A refillable pH electrode holds potassium chloride solution. This part closes its fill hole, and the user opens it by hand to refill or vent the electrode.

- The hole is 3 mm across, in the side of a polycarbonate tube 12 mm outside and 10 mm inside. It lies 13 mm above the shoulder on which the electrode hangs.
- A glass stem, 5 mm across, runs along the tube's axis and must not be touched.
- The electrode's cap surrounds the tube, with an outside radius of 8.6 mm. It leaves a 7 mm round window over the hole.
- The holder's top face is 0.8 mm above the shoulder.
- The arm passes close by: stay within 11.5 mm of the electrode's axis and below 16.5 mm above the shoulder.
- It should open with about 4 N, without a tool, and close again many times.
- 3 mol/L KCl, water and 70% ethanol, at 5 to 60 °C.
- 5,000 a year.

The plug has to seal a 1 mm wall, and still offer a grip in very little height. I press it in silicone, which seals softly and stands the salt solution.

Its peg is 3.6 mm across, so the 3 mm hole squeezes it by 0.6 mm. It narrows to 2.6 mm at the tip to find the hole. It reaches 3 mm in from the tube's outside and ends 0.5 mm short of the glass stem.

The 6 mm head passes the 7 mm window and stops on the tube itself. It is 4.8 mm high, so its top lies 10.8 mm from the electrode's axis, inside the 11.5 mm limit. A knob to pull on would not fit there.

Instead, a flat tab, 6 mm wide and 1.2 mm thick, runs down along the cap. A gap of 1 mm behind it lets a fingernail in. It ends 2 mm above the shoulder, which is 1.2 mm clear of the holder.

The part in FreeCAD (millimetres):

```python
"""Fill plug. The origin is on the tube's outside, at the middle of the fill hole; z points out from the electrode's axis and y down to the shoulder."""

import FreeCAD as App
import Part
from FreeCAD import Vector

FILL = 3
PLUG_HEAD, PLUG_TAB = (6, 4.8), (8, 1.2)  # so flat that it clears the arm however the electrode is turned


def turned(*outline):
    """An outline of (r, z), revolved about z."""
    points = [Vector(r, 0, z) for r, z in outline]
    section = Part.Face(Part.makePolygon(points + points[:1]))
    return section.revolve(Vector(0, 0, 0), Vector(0, 0, 1), 360)


(d, height), (length, thick) = PLUG_HEAD, PLUG_TAB
plug = turned((0, -3), (FILL / 2 - 0.2, -3), (FILL / 2 + 0.3, -2.3), (FILL / 2 + 0.3, 0), (d / 2, 0), (d / 2, height), (0, height))

# its pull tab lies down along the cap
r, z = d / 2, height - thick
slot = Part.Wire([
    Part.Arc(Vector(-r, 0, z), Vector(0, -r, z), Vector(r, 0, z)).toShape(),
    Part.LineSegment(Vector(r, 0, z), Vector(r, length, z)).toShape(),
    Part.Arc(Vector(r, length, z), Vector(0, length + r, z), Vector(-r, length, z)).toShape(),
    Part.LineSegment(Vector(-r, length, z), Vector(-r, 0, z)).toShape(),
])
tab = Part.Face(slot).extrude(Vector(0, 0, thick))

result = plug.fuse(tab).removeSplitter()
Part.show(result)
```
